Five shaft ends in a forklift each need a cap that clamps a part against its shoulder with one countersunk M8 screw: two track rollers with 25 mm bores, two with 30 mm bores, and a steering pinion on a 22 mm shaft. One cap should fit all, which makes 200 a year. Every shaft ends 0.5 mm short of the part's face; the roller bores have edges rounded by 1.2 mm, and the pinion's tooth roots lie on a 46.5 mm circle. The tightest place leaves 9 mm between the roller's face and a plate that it moves past, and the side thrust on a roller may reach 1.4 kN.

Because the shafts end short, a flat disc bears on the roller or pinion and not on the shaft. The largest bore and the pinion's teeth set its diameter. At 38 mm it overlaps the rounded 30 mm bore by 2.8 mm all round, and stays inside the 46.5 mm root circle, clear of the mating gear. The thrust of 1.4 kN on that ring is about 4.5 MPa.

Thickness comes from the screw. Its countersink is 4.5 mm deep, so 6 mm leaves a 1.5 mm land under it. The head lies flush, and 3 mm of air remains at the tightest place.

S235 plate is strong enough. The disc is laser-cut, countersunk and zinc-plated, and one stock item covers five places.

The part in FreeCAD (millimetres):

```python
"""Roller cap."""

import FreeCAD as App
import Part
from FreeCAD import Vector

Z = Vector(0, 0, 1)
CLEAR = {3: 3.4, 4: 4.5, 5: 5.5, 6: 6.6, 8: 9, 10: 11, 12: 13.5, 16: 17.5}
SUNK_HEAD = 2.24  # ISO 10642 head, times the thread's diameter
ROLLER_CAP_D = 38
ROLLER_CAP_T = 6


def countersunk(shape, size, depth, place):
    """Cut a 90 degree countersunk hole down from place."""
    head = SUNK_HEAD * size / 2
    hole = Part.makeCylinder(CLEAR[size] / 2, depth, place, -Z)
    sink = Part.makeCone(head, 0, head, place, -Z)
    return shape.cut(hole).cut(sink)


part = Part.makeCylinder(ROLLER_CAP_D / 2, ROLLER_CAP_T)
part = countersunk(part, 8, ROLLER_CAP_T, Vector(0, 0, ROLLER_CAP_T))

result = part.removeSplitter()
Part.show(result)
```
